Our field marking robot sprays a line with a flat fan of 95°. On each side of the line a wheel-like shield has to roll over the turf and cut off the paint, so that the edge is sharp. The nozzle's tip stands 28 to 80 mm above ground, and the shields' inner faces are 50 to 150 mm apart. The worst case is the highest nozzle with the narrowest line. Each shield is fixed to a hub 32 mm across, on its outer side, with four M4 threads on a 24 mm circle. Nothing may stand out on the inner side, where paint would build up. Speed is 1 m/s, on wet grass and the odd stone. Paint is scraped off daily. 600 a year.

Half the narrowest line is 25 mm, so the fan meets the shield 25 / tan 47.5° = 23 mm below the tip. With the tip at 80 mm that is 57 mm above ground, and the shield must be taller than that. A 140 mm disc covers it well, and holds the 32 mm hub 54 mm clear of the grass.

Daily scraping would soon wear through a coating, and plain steel would rust, so it is bare 304. At 3 mm it is thick enough to sink an M4 countersunk head: the 90° countersink from 8.96 to 4.5 mm is 2.2 mm deep. The inner face stays flush.

The disc weighs about 0.37 kg, which helps to keep it on the ground. It is cut by laser as a plain circle; the four holes are drilled and countersunk in a jig, so that they meet the hub's threads.

CAD program (FreeCAD, mm):

```python
"""Disc."""

import math
import FreeCAD as App
import Part
from FreeCAD import Vector

DISC_D = 140
DISC_T = 3
DISC_PCD = 24
DISC_HOLES = [Vector(DISC_PCD / 2 * math.cos(math.radians(a)), DISC_PCD / 2 * math.sin(math.radians(a)), 0) for a in range(60, 360, 90)]
CLEAR = {3: 3.4, 4: 4.5, 5: 5.5, 6: 6.6, 8: 9}
SUNK = {4: 8.96, 5: 11.2}  # ISO 10642 heads


def bore(shape, points, d, depth):
    return shape.cut([Part.makeCylinder(d / 2, depth, p) for p in points])


def lead_in(shape, points, d, mouth):
    """A 90 degree countersink from mouth down to d."""
    return shape.cut([Part.makeCone(mouth / 2, d / 2, (mouth - d) / 2, p) for p in points])


disc = Part.makeCylinder(DISC_D / 2, DISC_T)
disc = bore(disc, DISC_HOLES, CLEAR[4], DISC_T)
disc = lead_in(disc, DISC_HOLES, CLEAR[4], SUNK[4])

result = disc.removeSplitter()
Part.show(result)
```
